Behind a tall dresser with a mirror, this rail fills the space between the case's back and the room wall. Wall screws driven from inside the case pass through it. It is also ballast against tipping and should weigh at least 2.5 kg.

Datum: the middle of the upper edge of the back's outer face.

- Two mirror supports flank it, inner faces at x = ±449.5. They reach 40 mm behind the back and touch the wall, as the rail must.
- Wall screws, 6 mm in diameter, run 65 mm below the datum. Their 8 mm plugs and the drill must pass through the rail too.
- Studs stand at 400 to 610 mm centres, anywhere; the back will be cut to match the rail.
- The back is 25 mm MDF.
- The wall screws share a pull of about 170 N.
- Out of sight, indoors. 120 a year.

Planed beech gives the 40 mm depth in one piece, where common sheet would have to be glued up. At 897 x 130 x 40, less its slots, the rail weighs 4.3 dm³ x 0.72 = 3.1 kg. It has 1 mm of room at each end, so it also centres the mirror supports.

Fixed holes would miss most studs. Two slots therefore let a screw sit anywhere from 40 to 410 mm each side of the middle. With studs at 400 mm, one is always in reach: if one stands dead centre, its neighbours fall at ±400. Above 410 mm centres the dresser may have to shift up to 40 mm. The slots are 12 wide, which passes the plug and leaves a screw 3 mm of play up and down.

Four countersunk 5 x 60 screws reach 20 mm into the back. The rail is sawn, drilled, slotted and varnished, with its long edges eased 1.5 mm.

The model, in FreeCAD:

```python
"""Upper rail. Origin: the middle of the face that lies on the back, 65 mm below the brief's datum"""

import FreeCAD as App
import Part
from FreeCAD import Vector

EASE = 1.5
RAIL_H, RAIL_ROOM = 130, 1  # the rails lie between the supports, and against the wall
RAIL_SCREWS = [(x, z) for x in (-300, 300) for z in (-35, 35)]
SLOT_ENDS = (40, 410)
SLOT_W = 12
SUPPORT_X = 462
SUPPORT_T = 25
SUPPORT_D = 40
SUPPORT_SCREW = (5, 60)
CLEAR = {3: 3.2, 4: 4.5, 5: 5.5}


def countersink(body, points, screw, y):
    """Countersunk holes through the body, from the face at y."""
    down = Vector(0, -1, 0)
    tools = []
    for x, z in points:
        top = Vector(x, y, z)
        tools.append(Part.makeCylinder(CLEAR[screw[0]] / 2, y, top, down))
        tools.append(Part.makeCone(screw[0], 0, screw[0], top, down))
    return body.cut(tools)


def wall_slots(body, width, depth):
    """Both slots for the wall screws, from the back."""
    r = width / 2
    slots = []
    for side in (-1, 1):
        a, b = sorted(side * x for x in SLOT_ENDS)
        outline = Part.Wire(
            [
                Part.LineSegment(Vector(a, 0, r), Vector(b, 0, r)).toShape(),
                Part.Arc(Vector(b, 0, r), Vector(b + r, 0, 0), Vector(b, 0, -r)).toShape(),
                Part.LineSegment(Vector(b, 0, -r), Vector(a, 0, -r)).toShape(),
                Part.Arc(Vector(a, 0, -r), Vector(a - r, 0, 0), Vector(a, 0, r)).toShape(),
            ]
        )
        slots.append(Part.Face(outline).extrude(Vector(0, depth, 0)))
    return body.cut(slots)


length = 2 * (SUPPORT_X - RAIL_ROOM) - SUPPORT_T
rail = Part.makeBox(length, SUPPORT_D, RAIL_H, Vector(-length / 2, 0, -RAIL_H / 2))
rail = rail.makeFillet(EASE, [e for e in rail.Edges if e.BoundBox.XLength > length / 2])
rail = countersink(rail, RAIL_SCREWS, SUPPORT_SCREW, SUPPORT_D)
rail = wall_slots(rail, SLOT_W, SUPPORT_D)

result = rail
Part.show(result)
```
